When the robot's reach bar is home, its front end leaves an opening in the end plate of the body. We want that opening closed, and the chain sprocket in the bar's end guarded while the bar is out. The piece travels 700 mm out and back with the bar.

Zero is the opening's lower inner corner, on the end plate's outer face. The opening is 30 mm wide and 52.8 high, and has no edge on its outer side, where the bar's face lies at 30. The end plate is 3 mm thick. The chain round the sprocket comes to 12 mm behind the outer face. A steel strip fixed to the bar ends 3 mm behind it, at 9 to 12 mm across and 30 to 48 up; it carries the piece.

Pallet runners may brush past. 600 a year.

It should look like part of the end plate, so it is the same 3 mm thick and lies flush. It is laser-cut from DC01 as a plain rectangle of 29.2 x 51.2 mm.

That leaves 0.8 mm to the opening at the bottom, the top and the inner side, enough for two coats of powder and a little error in the bar's path. The outer edge ends level with the bar, so the cap adds no width there.

Its back is 9 mm clear of the chain. The supporting strip is welded behind it before coating, so no screw head shows on the face or catches a runner. The corners are rounded by 0.5 mm, and tumbling takes the sharpness off the edges.

The part in OpenSCAD (millimetres):

```openscad
// Bar cap.
//
// Guards the front sprocket, and closes the bar's way in the end plate while the reach bar is home.
//
// The brief's zero lies at x = 96, y = -1.5, z = 38: here x runs from the robot's middle, z from the floor and y from the middle of the sheet.

$fn = 96;

eps = 0.01;

SKIN = 3;
PLATE = 8;
BELLY_Z = 30;
FLOOR_Z = BELLY_Z + PLATE;
FORK_H = 90;
BAR_X = 117;
BAR_T = 18;
BAR_IN = BAR_X - BAR_T / 2;
BAR_OUT = BAR_X + BAR_T / 2;
RAIL_H = 10;
BAR_WAY_X = BAR_IN - RAIL_H - 2;
CAP_GAP = 0.8;

// A rectangle between two pairs of edges, with rounded corners.
module window(u0, u1, v0, v1, radius) {
    translate([u0 + radius, v0 + radius])
        offset(r = radius)
            square([u1 - u0 - 2 * radius, v1 - v0 - 2 * radius]);
}

module bar_cap() {
    rotate([90, 0, 0])
        linear_extrude(height = SKIN, center = true)
            window(BAR_WAY_X + CAP_GAP, BAR_OUT, FLOOR_Z + CAP_GAP, FORK_H, 0.5);
}

bar_cap();
```
